The moving end of a cable drag chain has to be carried beside a robot's column by a tab on its arm. The tab is an upright plate, 6 mm thick and 55 mm high; measure from the lower outer corner of its rear face. It has four 5.5 mm holes, 11 and 33 mm in from its end and 14.5 and 40.5 mm up. The chain's end plate, 42 mm wide and 22 mm high, faces outward in an upright plane 37 mm beyond the tab's end. Its two 4.5 mm holes lie 173 and 193 mm behind the tab and 56 mm below the corner. Chain and leads pull down with 20 N, and a passer-by may push sideways with 100 N. Grain and fertiliser dust settles on it. Build rate: 60 a year.

Tab and chain end face in directions at right angles, so the simplest link is an L bent once from 5 mm sheet. The short leg lies behind the tab and overlaps it by 45 mm. The long leg runs 206 mm back, with its inner face exactly in the plane of the chain's end plate.

The long leg is 55 mm high like the tab. Only its last 46 mm hangs down by another 68 mm, to reach the chain's low end without a second piece.

The sideways push decides the thickness: 100 N × 200 mm on a section of 55 x 5 mm is 87 MPa. The same 5 mm gives the M5 screws at the tab and the M4 screws at the chain enough thread, so no loose nuts are needed behind the sheet.

Fertiliser dust attacks bare steel, and paint would clog the small threads. Stainless 304 needs no coating; it is laser cut, bent, tapped and passivated.

The part in CadQuery (millimetres):

```python
"""Drag bracket. An L behind the tab: its short leg lies on z = 0, and its long leg carries the drag chain's moving end.
x points outward, y down and z back from the tab; the lower outer corner of the tab's rear face is at (45, 0, 0)."""

import cadquery as cq


def grid(x, y, cx=0, cy=0):
    """The four corners at plus and minus x and y about a centre."""
    return [(cx + i * x, cy + j * y) for i in (-1, 1) for j in (-1, 1)]


COLUMN_W = 250
SIDE_X = COLUMN_W / 2
DRAG_W = 42
DRAG_T = 22
DRAG_SCREW = (10, 12)
LIFT_DRAG_Y = -81
LIFT_DRAG_R = 65
LIFT_DRAG_Z = 905
LIFT_DRAG_MOVING = 425
TAB_Y = -264
TAB_Z = 1398
TAB_H = 55
TAB_END = 240
TAB_SCREWS = grid(11, 13, TAB_END - 22, TAB_H / 2)
BRACKET_T, BRACKET_LAP = 5, 45

BRACKET_X = SIDE_X + DRAG_T + 2 * LIFT_DRAG_R
BRACKET_END = LIFT_DRAG_Y + DRAG_W / 2 + 2 - TAB_Y

t, x = BRACKET_T, BRACKET_X - TAB_END + BRACKET_LAP
drop = TAB_Z - LIFT_DRAG_Z - LIFT_DRAG_MOVING

bracket = (
    cq.Workplane("XZ", origin=(0, drop, 0))
    .lineTo(x - t, 0)
    .tangentArcPoint((x + t, 2 * t), relative=False)
    .lineTo(x + t, BRACKET_END)
    .lineTo(x, BRACKET_END)
    .lineTo(x, 2 * t)
    .tangentArcPoint((x - t, t), relative=False)
    .lineTo(0, t)
    .close()
    .extrude(TAB_H + drop)
)
notch = (
    cq.Workplane("XY", origin=(0, drop / 2, -1))
    .box(3 * x, drop, BRACKET_END - DRAG_W - 3, centered=(True, True, False))
)
tab_holes = (
    cq.Workplane("XY")
    .pushPoints([(u - TAB_END + BRACKET_LAP, -v) for u, v in TAB_SCREWS])
    .circle(5 / 2)
    .extrude(t)
)
drag_holes = (
    cq.Workplane("YZ", origin=(x, 0, 0))
    .pushPoints([(drop - DRAG_SCREW[1], LIFT_DRAG_Y - TAB_Y + s * DRAG_SCREW[0]) for s in (-1, 1)])
    .circle(4 / 2)
    .extrude(t)
)

result = bracket.cut(notch).cut(tab_holes).cut(drag_holes)
```
